A tape caster's carriage runs along one straight track screwed to a wooden bench; design that track. Measure from its left end, its centre line and the bench. Four rollers with 90° V grooves run on upright axes 69 mm either side of centre; each vee's theoretical point lies 12 mm from the axis and 15 mm up, and the groove's root radius is 12.75 mm. Their axes travel from 275 to 1,975 mm. Each pushes sideways with 160 N, or 285 N in a jam. A rack 9.525 mm wide and 1,841 mm long starts at 80 mm, with its base 17 mm up. Thirteen M4 screws hold it from below, from 100 mm at 150 mm pitch, 1.1 mm in front of centre, with heads 4 mm high. M5 stop studs stand at 401 mm, 38 mm in front, and at 1,829 mm, 38 mm behind. Moving parts pass over it 18.5 mm above the bench. Wet, gritty slip is used nearby. We need 50 a year.

The track needs the same section for 2 m, with accurate vees on both edges, so I extrude it in 6063-T6 and hard anodise it against grit. Fifty rails are 100 m a year, and the die saves milling 200 m of running edge.

The section is 112 mm wide and 18 mm high. Each vee is cut off 1 mm short of its point, which leaves 0.25 mm to the roller's root. The deck is 5 mm thick where the screws pass. Four legs, 4 mm wide, lift it 12 mm, so the rack screws' heads fit below.

A central groove 9.7 mm wide and 1 mm deep places the rack; its screw holes can therefore be a loose 4.8 mm. Thirteen countersunk holes for 6 mm wood screws lie 36 mm from centre, between the legs, so tightening them doesn't tip the rail. One place in that pattern is left out for a stop stud. The 2,000 mm length leaves 25 mm beyond the last roller axis.

The model, in CadQuery:

```python
"""Rail."""

from math import pi
import cadquery as cq

MODULE = 1
PINION_TEETH = 20
PINION_R = MODULE * PINION_TEETH / 2
RAIL_X, RAIL_TOP, RAIL_DECK, RAIL_UNDER = -1125, 18, 17, 12
RAIL_L = 2000
RAIL_HALF, VEE_APEX, VEE_Z = 56, 57, 15  # 90 degree running edges
RAIL_LANDS = (4.85, 14, 47)  # rack groove, middle land, edge land
RAIL_LEGS, RAIL_LEG = (27, 41), 4
RAIL_SCREWS = [(-1010 + 280 * i, y) for i in range(7) for y in (-36, 36) if (i, y) != (1, -36)]  # to the bench; a stop stud takes one place
RACK, RACK_TEETH, RACK_TEETH_LEFT = 9.525, 586, 334
RACK_L, PITCH_Y = RACK_TEETH * pi * MODULE, RACK / 2 - MODULE
RACK_SCREWS = [(RACK_L / 2 + 150 * (i - 6), -1.1) for i in range(13)]
RACK_SCREW_HOLE = 4.8  # ISO 273 coarse for M4; the rail's groove places the rack
TRAVEL = (-750, 750)  # of the carriage, to either side of its middle position
CARRIAGE_X = (-152, 132)
STUD_AT = (-36, 38)
LUGS = [(sum(CARRIAGE_X) / 2 + s * STUD_AT[0], s * STUD_AT[1]) for s in (-1, 1)]
STUDS = [(x + end, y) for (x, y), end in zip(LUGS, TRAVEL)]
PIVOT = (-14, PITCH_Y)
OUTPUT = (18, PINION_R)
RACK_X = PIVOT[0] + OUTPUT[0] - RACK_TEETH_LEFT * pi * MODULE
CLEARANCE = {2: 2.4, 3: 3.4, 4: 4.5, 5: 5.5, 6: 6.6}


def wood_sunk(body, d, points):
    """For a countersunk wood screw into the bench."""
    return body.pushPoints(points).cskHole(CLEARANCE[d], 2 * d, 90)


def rail_section():
    groove, middle, edge = RAIL_LANDS
    heel, tip = VEE_APEX - (RAIL_TOP - VEE_Z), VEE_APEX - RAIL_HALF
    half = [p for y in RAIL_LEGS for p in ((y, RAIL_UNDER), (y, 0), (y + RAIL_LEG, 0), (y + RAIL_LEG, RAIL_UNDER))]
    half += [(heel, RAIL_UNDER), (RAIL_HALF, VEE_Z - tip), (RAIL_HALF, VEE_Z + tip), (heel, RAIL_TOP), (edge + 1, RAIL_TOP),
             (edge, RAIL_DECK), (middle + 1, RAIL_DECK), (middle, RAIL_TOP), (groove, RAIL_TOP), (groove, RAIL_DECK)]
    return half + [(-y, z) for y, z in reversed(half)]


part = cq.Workplane("YZ").polyline(rail_section()).close().extrude(RAIL_L)

deck = part.copyWorkplane(cq.Workplane("XY", origin=(-RAIL_X, 0, RAIL_DECK)))
part = wood_sunk(deck, 6, RAIL_SCREWS)
part = part.pushPoints([(RACK_X + x, y) for x, y in RACK_SCREWS]).hole(RACK_SCREW_HOLE)
part = part.pushPoints(STUDS).hole(5)

result = part
```
